Sixteen battery cells are joined in series by fifteen identical links, so at 2,000 packs a year we need 30,000. Each carries 100 A continuously, indoors at up to 40 °C.

A link joins two aluminium poles with flat faces 18 mm across, tapped M6. Nominally they are 66.2 mm apart and level; take the midpoint between their faces as datum. The real distance varies with the cells' tolerances, and it shifts over the years as cells swell. The poles must not be pried sideways.

Halfway between the poles, each link also needs a connection for a voltage-sensing lead with an M3 ring. It must be reachable from the front, with no loose nut behind. The lead's ring, washer and screw head stand 4 mm above the link.

An insulating guard lies 15 mm in front of the pole faces. Keep everything, screw heads included, behind it.

A strip of copper ETP foils, 25 x 2 mm in all, carries 100 A at 2 A/mm², or 2.4 beside the sensing lead's hole. The foils are welded together first; with 30,000 a year, a progressive die then pierces, bends and parts the strip, and a press nut goes in last. Tin plating keeps bare copper off the aluminium poles.

A straight strip would act as a strut between the poles. The middle is therefore raised by 5 mm, with flanks at 30 degrees, to bend when the cells move. The holes are slots, 8.6 long for an M6 bolt, which takes up 1.3 mm either way at each end when the link is fitted.

Even with the hump, solid copper 2 mm thick is far too stiff: it pushes the poles sideways with some 0.8 kN for each 0.1 mm that they move. The strip is therefore ten foils of 0.2 mm, welded together only over the last 21 mm at each end and the middle 10 mm of the crown. Loose foils have 10 x 0.1³, or a hundredth, of the solid strip's stiffness in bending; with the welded part of the crown, which doesn't bend, some 12 N remain.

The flat feet reach 12 mm past each pole's centre, so the whole 18 mm pole face bears, apart from the slot.

The crown takes the sensing lead. Two millimetres of welded foils is little for a thread, so an M3 press nut sits in a 4.2 mm hole from below. It stands 1.5 mm out under the crown, and the screw draws it against the copper. With the screw fitted, the link stands 11 mm high, 4 short of the guard.

The part in build123d (millimetres):

```python
"""Cell link: ten copper foils of 0.2, drawn as one solid. They are welded together only over the last 21 at each end
and the middle 10 of the crown, where a hole takes an M3 press nut for a sense lead."""

from math import radians, tan
from build123d import *

CLEAR = {2.5: 2.7, 3: 3.4, 4: 4.5, 5: 5.5, 6: 6.6, 8: 9}  # clearance hole for each thread
CLINCH = {3: (4.2, 6.3, 1.5)}  # press nut: hole, body across, body high
CELL_T = 64
SEPARATOR_T = 0.5
SWELL_SET = 1.7
PITCH = CELL_T + SEPARATOR_T + SWELL_SET  # of the cells, and of every link
LINK_W, LINK_T, LINK_CORNER, LINK_HUMP, LINK_CROWN, LINK_SLOPE, LINK_SLOT = 25, 2, 3, 5, 20, 30, 8.6
BAR_END = 12


def folded(path, t, radius=None):
    """The section of a folded sheet: path is one face, and the metal lies to its left."""
    radius = radius or t
    near = [Vector(p) for p in path]
    ways = [(b - a).normalized() for a, b in zip(near, near[1:])]
    lefts = [Vector(-w.Y, w.X) for w in (ways[0], *ways, ways[-1])]
    far = [p + (a + b) * (t / (1 + a.dot(b))) for p, a, b in zip(near, lefts, lefts[1:])]
    with BuildSketch() as section:
        Polygon(*near, *reversed(far), align=None)
        for k in range(1, len(near) - 1):
            inner, outer = (far[k], near[k]) if ways[k - 1].cross(ways[k]).Z > 0 else (near[k], far[k])
            fillet(section.vertices().sort_by_distance(inner)[0], radius)
            fillet(section.vertices().sort_by_distance(outer)[0], radius + t)
    return section.sketch


def link_pressing():
    """The hump gives as the cells swell, since its foils are loose between the welds; the slots take up the cells' tolerance."""
    foot = LINK_CROWN / 2 + LINK_HUMP / tan(radians(LINK_SLOPE))
    half = [(LINK_CROWN / 2, LINK_HUMP), (foot, 0), (PITCH / 2 + BAR_END, 0)]
    with BuildPart() as link:
        extrude(Plane.XZ * folded([(-x, z) for x, z in reversed(half)] + half, LINK_T), LINK_W / 2, both=True)
        ends = link.edges().filter_by(Axis.Z).group_by(Axis.X)
        fillet(ends[0] + ends[-1], LINK_CORNER)
        with BuildSketch():
            with GridLocations(PITCH, 0, 2, 1):
                SlotOverall(LINK_SLOT, CLEAR[6])
        extrude(amount=LINK_T, mode=Mode.SUBTRACT)
    return link.part


with BuildPart() as link:
    add(link_pressing())
    Hole(CLINCH[3][0] / 2)  # the press nut goes in from below

result = link.part
```
